The frame of a servo motor holds the wound stator, joins two end shields and carries off about 135 W. Measured from its front face, the stator stack lies from 55 to 130 mm; it is 104.2 mm across, with a rim notch 4.2 mm wide and 2.3 mm deep for a 4 mm dowel, and winding heads 99 mm across and 35.5 mm long at both ends. The front shield brings a 108 mm register, 7 mm long, and M5 screws at (29, 53.5) and its quarter turns; the rear shield, at 194 mm, a 104 mm register, 9 mm long, and M5 screws at (±46.5, ±33.5). Both shields are 116 mm square, clipped to 146 mm across corners. M8 mounting bolts on a 130 mm diagonal circle need 30 mm of free space behind the front face. A rating plate, 40 x 70 mm, is glued on the +y face from 45 to 115 mm and seals the dowel's hole. Peak torque is 24 N m, housing temperature 100 °C, with coolant splash; 5,000 a year.

A constant outline, good heat flow and 5,000 a year suit a 6063-T6 extrusion, sawn and then bored from both ends. Its corners are hollow, which saves mass and keeps the walls even.

The stator seat is 104.0 mm, so the stack shrinks in with 0.2 mm. At 100 °C about 0.1 mm remains, enough for over 1,000 N m at a friction of 0.15. Cold, the hoop stress is nominally 70 GPa x 0.2 / 104 = 135 MPa.

Ahead of the seat, a 104.8 mm entry bore leaves the stack loose enough to turn until its notch finds the dowel. A shoulder at 130 mm stops it. Behind that, a 102 mm bore clears the winding head by 1.5 mm.

Scoops of 25 mm radius, 35 mm long, free the mounting bolts. They leave 3 mm of wall beside the front register. They also cut the hollow corners open, so plastic caps bedded in sealant close these against coolant; the caps stand 2 mm into the scoops and leave 33 mm free. The M5 threads are 14 mm deep. Two notches with round bridges lie at the rear edge on each of two opposite faces.

The part in build123d (millimetres):

```python
"""Housing. z runs backward from its front face.

The constants for the scoops' end, the seams, the stack and the dowel count from the motor's mounting face, 20 mm further forward.
"""

import math
from build123d import *

SQUARE = 116
ACROSS_CORNERS = 146
EDGE_R = 1
SCOOP_R = 25  # about each corner of the square: room for the mounting bolts
SCOOP_END = 55
FRONT_SEAM = 20
REAR_SEAM = 214
LEAD_IN = 0.5
EDGE_BREAK = 0.5  # round the outside of the rear face
REGISTER_D = 104
FRONT_REGISTER_D = 108
SHIELD_SCREW_AT = (29, 53.5)  # and three more, a quarter turn apart
FRONT_REGISTER = 7
HOUSING_LENGTH = REAR_SEAM - FRONT_SEAM
EXTRUDED_BORE = 101
ENTRY_BORE, HEAD_BORE, HEAD_LEAD_IN = 104.8, 102, 0.4  # bored before and behind the stator's seat
CHANNEL_R, CHANNEL_WALL, CHANNEL_CORNER = 22, 2.8, 1.5  # hollow corners
HOUSING_THREAD = 14
NOTCH_AT, SLOT_WIDTH, SLOT_LENGTH, SLOT_DEPTH, SLOT_CORNER = 29, 11, 6.5, 3.5, 1.1  # notches at the rear seam
BRIDGE_R, BRIDGE_SUNK = 3.5, 1.5
REAR_REGISTER = 9
REAR_SCREW_AT = (46.5, 33.5)  # mirrored both ways
STACK_AT, SHEET, SHEETS = 75, 0.5, 150
DOWEL_D = 4
DOWEL_GRIP = 0.03
STACK = SHEET * SHEETS
STACK_END = STACK_AT + STACK
DOWEL_AT = STACK_AT + DOWEL_D / 2
SEAT_FROM = DOWEL_AT + DOWEL_D
ON_FLOOR = (Align.CENTER, Align.CENTER, Align.MIN)


def quarter_turns(x, y):
    return [(x, y), (-y, x), (-x, -y), (y, -x)]


def mirrored(x, y):
    return [(x, y), (-x, y), (-x, -y), (x, -y)]


CORNERS = mirrored(SQUARE / 2, SQUARE / 2)
SHIELD_SCREWS = quarter_turns(*SHIELD_SCREW_AT)
REAR_SCREWS = mirrored(*REAR_SCREW_AT)


def half_section(points):
    """A section to revolve about z, from (radius, z) or (radius, z, fillet)."""
    with BuildSketch(Plane.XZ) as section:
        Polygon(*[p[:2] for p in points], align=None)
        for r, z, size in (p for p in points if len(p) > 2):
            fillet(section.vertices().sort_by_distance((r, z, 0))[0], size)
    return section.sketch


def octagon(inset=0.0):
    """Corners of the body's outline, drawn in by inset."""
    flat = SQUARE / 2 - inset
    short = (ACROSS_CORNERS / 2 - inset) * math.sqrt(2) - flat
    return [p for pair in zip(quarter_turns(flat, short), quarter_turns(short, flat)) for p in pair]


def outline(z=0.0, inset=0.0, corner=EDGE_R):
    with BuildSketch(Plane.XY.offset(z)) as sketch:
        Polygon(*octagon(inset), align=None)
        fillet(sketch.vertices(), corner)
    return sketch.sketch


def corner_patch(inset, radius, corner, z=0.0):
    """The part of the outline, drawn in by inset, that lies within radius of the square's first corner."""
    with BuildSketch(Plane.XY.offset(z)) as sketch:
        Polygon(*octagon(inset), align=None)
        with Locations(CORNERS[0]):
            Circle(radius, mode=Mode.INTERSECT)
        fillet(sketch.vertices(), corner)
    return sketch.sketch


def channel_section(grow=0.0, z=0.0):
    return corner_patch(CHANNEL_WALL - grow, CHANNEL_R + grow, max(CHANNEL_CORNER + grow, 0.7), z)


def housing_section():
    with BuildSketch() as section:
        add(outline())
        Circle(EXTRUDED_BORE / 2, mode=Mode.SUBTRACT)
        with PolarLocations(0, 4):
            add(channel_section(), mode=Mode.SUBTRACT)
    return section.sketch


def seam_notch(z=0.0):
    """A notch in the +x face, about y = 0, with a round bridge left in it."""
    floor = SQUARE / 2 - SLOT_DEPTH
    with BuildSketch(Plane.XY.offset(z)) as sketch:
        with Locations((floor, 0)):
            Rectangle(2 * SLOT_DEPTH, SLOT_WIDTH, align=(Align.MIN, Align.CENTER))
        with Locations((SQUARE / 2 - BRIDGE_SUNK - BRIDGE_R, 0)):
            Circle(BRIDGE_R, mode=Mode.SUBTRACT)
        fillet(sketch.vertices().filter_by_position(Axis.X, floor - 0.1, floor + 0.1), SLOT_CORNER)
    return sketch.sketch


def front_bore():
    # the front register, the entry bore, the stator's seat and its shoulder, as (radius, z)
    r, entry, seat, head, step = FRONT_REGISTER_D / 2, ENTRY_BORE / 2, REGISTER_D / 2, HEAD_BORE / 2, FRONT_REGISTER + 1
    start, stop = SEAT_FROM - FRONT_SEAM, STACK_END - FRONT_SEAM
    return [
        (r + LEAD_IN, 0), (r, 2 * LEAD_IN), (r, step), (entry, step + 4), (entry, start - 1.5), (seat, start),
        (seat, stop), (head + HEAD_LEAD_IN, stop), (head, stop + 2 * HEAD_LEAD_IN)]


def rear_bore():
    # the rear register and the room for the winding head
    r, head, step = REGISTER_D / 2, HEAD_BORE / 2, HOUSING_LENGTH - REAR_REGISTER - 1
    return [(r + LEAD_IN, HOUSING_LENGTH), (r, HOUSING_LENGTH - 2 * LEAD_IN), (r, step), (head, step), (head, STACK_END - FRONT_SEAM)]


with BuildPart() as housing:
    extrude(housing_section(), HOUSING_LENGTH)
    chamfer(housing.faces().sort_by(Axis.Z)[-1].outer_wire().edges(), EDGE_BREAK)
    for bore in (front_bore(), rear_bore()):
        revolve(half_section([(0, bore[0][1]), *bore, (0, bore[-1][1])]), Axis.Z, mode=Mode.SUBTRACT)
    with Locations(*CORNERS):
        Cylinder(SCOOP_R, SCOOP_END - FRONT_SEAM, align=ON_FLOOR, mode=Mode.SUBTRACT)
    with Locations(*SHIELD_SCREWS):
        Cylinder(5 / 2, HOUSING_THREAD, align=ON_FLOOR, mode=Mode.SUBTRACT)
    with Locations(*[(x, y, HOUSING_LENGTH) for x, y in REAR_SCREWS]):
        Hole(5 / 2, HOUSING_THREAD)
    with BuildSketch(Plane.XY.offset(HOUSING_LENGTH)):
        with PolarLocations(0, 2), Locations((0, NOTCH_AT), (0, -NOTCH_AT)):
            add(seam_notch())
    extrude(amount=-SLOT_LENGTH, mode=Mode.SUBTRACT)
    with Locations(Plane((0, SQUARE / 2, DOWEL_AT - FRONT_SEAM), z_dir=(0, 1, 0))):  # the stator's dowel, sealed by the rating plate
        Hole((DOWEL_D - DOWEL_GRIP) / 2, (SQUARE - EXTRUDED_BORE) / 2)

result = housing.part
```
